Between the root and tip covers of a robot thumb, this sleeve encloses the middle bone and moves with it. Measure s along the thumb from its swing axis, w across from the middle plane and z from the wrist's end face. The bone offers a flat seat at s 76, z 40, facing down, with an M2 thread. At s 63, z 55.3 two cheeks of the root, 12 mm across outside and of 2.2 mm radius, turn inside the sleeve by 48°; their pivot pin ends 5.9 mm from the middle plane on both sides and must never work its way out. The covers next to it end near s 60, where they are 24 mm wide, and begin near s 85, where they are 20 mm wide; the tip bends by 38°. From each of them a thin lip reaches into the sleeve near its lower wall, with the thumb straight as far as s 72.4 from the root and s 79.5 from the tip. Handling and gripping may press on the sleeve. Yearly volume is 120.

The sleeve is a tapering tube with slanted ends and solid places inside, so it is powder-printed in PA12 and painted. Its wall is 1.3 mm, and its outside carries on the line of the covers before and after it.

One screw presses the sleeve onto the bone's flat seat, which takes a push from below. Under it the sleeve has a solid saddle, 6.2 by 8 mm, that rises from the lower wall to z 40 and has a rib 1.5 mm high along each side. The screw enters from below; its head sits in a 4.3 mm bore at z 37, so 3 mm of plastic is clamped and the head lies 0.9 mm below the surface.

The ribs straddle the bone, which is 4.5 mm wide, and so keep a press from the side from turning the sleeve about the screw. Friction alone would not do: with 120 N left in the screw once the plastic has crept, and friction of 0.2 at head and seat, 1.7 mm from the axis, it holds 82 N mm; 7 N at 13 mm from the screw would turn the sleeve by some 2°, until its rim rubbed on the root's cover. Even without that friction, 20 N at the same place, 260 N mm, load one rib with 95 N and the other with 75 N, 3.1 mm apart, once their ends have given a little and they bear evenly. Borne by 3.5 mm of the rib's length, at half its height, the 95 N bend its 1.75 mm thick root with 40 MPa, or 28 with the friction, and printed PA12 breaks at some 45. The ribs are printed 4.3 mm apart and filed until they slide along the bone without play, since 0.1 mm on each side would still let the sleeve turn by 1.8°. The sleeve is then slid on 1.5 mm low, so that the ribs pass under the tip's bone, lifted 8 mm short of its place, before its top wall meets the raised eye of that bone, and pushed home along the seat.

Two round pads of 12 mm diameter stand inside the side walls opposite the pivot pin. Their faces lie 6.8 mm from the middle plane, 0.9 mm beyond the pin's ends, and shut it in without touching it. The slanted rear end cuts the pads off 0.2 mm behind the pin's axis, so they cover 1.2 mm of its 2 mm diameter, which still stops it. A 5 mm bore across the sleeve clears the root's cheeks.

Both ends are cut back at angles, which gives the neighbouring covers room as the joints bend.

The part in FreeCAD (millimetres):

```python
"""Thumb sleeve."""

import math

import FreeCAD as App
import Part
from FreeCAD import Vector

CLEARANCE = {1.6: 1.8, 1.7: 1.9, 2: 2.2, 3: 3.4}
BEND = (63, 55.3)
CHEEK_W = 12
THUMB_ROWS = [(8, 11.6, 35.5, 68), (20, 12.6, 34.7, 67.7), (33, 13, 33.5, 66.3), (45, 12.8, 32.7, 64.4), (57, 12.1, 33, 61.2), (68, 11.4, 34, 58.8),
              (78, 10.7, 34.5, 57.2), (88, 10, 33.6, 54.7)]
THUMB_FULL, THUMB_WALL = 2.7, 1.3
THUMB_SADDLE = (76, 40)  # where the sleeve is screwed to the middle bone
SADDLE_W, RIB_H, RIB_GAP = 8, 1.5, 4.3  # the ribs straddle the 4.5 wide bone, and are filed until they slide on it without play
THUMB_SLEEVE = [(58.9, 30), (82.1, 30), (86.9, 46), (85.8, 51), (83.2, 60), (66.3, 63), (62.2, 54), (61.2, 43)]  # its rims stay 0.45 clear at home
KEEPER_D = 12
KEEPER_W = 6.8


def oval(x, half, low, high, full):
    """A section between an ellipse (full 2) and a rectangle."""
    turns = [math.radians(a) for a in range(-90, 270, 15)]
    reach = [(abs(math.cos(t)) ** full + abs(math.sin(t)) ** full) ** (-1 / full) for t in turns]
    points = [Vector(x, half * r * math.cos(t), (high + low + (high - low) * r * math.sin(t)) / 2) for t, r in zip(turns, reach)]
    curve = Part.BSplineCurve()
    curve.interpolate(Points=points, PeriodicFlag=True, Parameters=[float(i) for i in range(len(points) + 1)])
    return Part.Wire([curve.toShape()])


def bore(start, along, d, depth):
    return Part.makeCylinder(d / 2, depth, Vector(*start), Vector(*along))


def row_at(rows, z):
    """The sizes between two rows, on curves that never overshoot them."""
    rates = [[(v - u) / (b[0] - a[0]) for u, v in zip(a, b)] for a, b in zip(rows, rows[1:])]
    slopes = [rates[0], *([2 * p * q / (p + q) if p * q > 0 else 0 for p, q in zip(a, b)] for a, b in zip(rates, rates[1:])), rates[-1]]
    k = max(i for i, row in enumerate(rows[:-1]) if row[0] <= z)
    h = rows[k + 1][0] - rows[k][0]
    t = (z - rows[k][0]) / h
    return [(1 + 2 * t) * (1 - t) ** 2 * a + t * (1 - t) ** 2 * h * p + t * t * (3 - 2 * t) * b + t * t * (t - 1) * h * q
            for a, b, p, q in zip(rows[k], rows[k + 1], slopes[k], slopes[k + 1])]


def thumb_loft(rows, inset):
    sections = [oval(s, half - inset, bottom + inset, top - inset, THUMB_FULL) for s, half, bottom, top in rows]
    return Part.makeLoft(sections, True, False, False, 8)


def thumb_body(inset=0):
    return thumb_loft([row_at(THUMB_ROWS, s) for s in range(THUMB_ROWS[0][0], THUMB_ROWS[-1][0] + 1, 5)], inset)


def across_thumb(corners):
    points = [Vector(s, -30, z) for s, z in corners]
    return Part.Face(Part.makePolygon(points + points[:1])).extrude(Vector(0, 60, 0))


part = thumb_body().common(across_thumb(THUMB_SLEEVE))
saddle = Part.makeBox(6.2, SADDLE_W, 14 + RIB_H, Vector(THUMB_SADDLE[0] - 3.1, -SADDLE_W / 2, THUMB_SADDLE[1] - 14))
keepers = [Part.makeCylinder(KEEPER_D / 2, 6, Vector(BEND[0], y, BEND[1]), Vector(0, 1, 0)) for y in (-KEEPER_W - 6, KEEPER_W)]
part = part.cut(thumb_body(THUMB_WALL).cut([saddle, *keepers]))
part = part.cut(Part.makeBox(8, RIB_GAP, 2 * RIB_H, Vector(THUMB_SADDLE[0] - 4, -RIB_GAP / 2, THUMB_SADDLE[1])))  # the seat between the ribs
part = part.cut(bore((BEND[0], CHEEK_W / 2 + 0.3, BEND[1]), (0, -1, 0), 5, CHEEK_W + 0.6))  # room for the root bone's cheeks
part = part.cut(bore((THUMB_SADDLE[0], 0, THUMB_SADDLE[1]), (0, 0, -1), CLEARANCE[2], 15))
part = part.cut(bore((THUMB_SADDLE[0], 0, THUMB_SADDLE[1] - 3), (0, 0, -1), 4.3, 15))

result = part.removeSplitter()
Part.show(result)
```
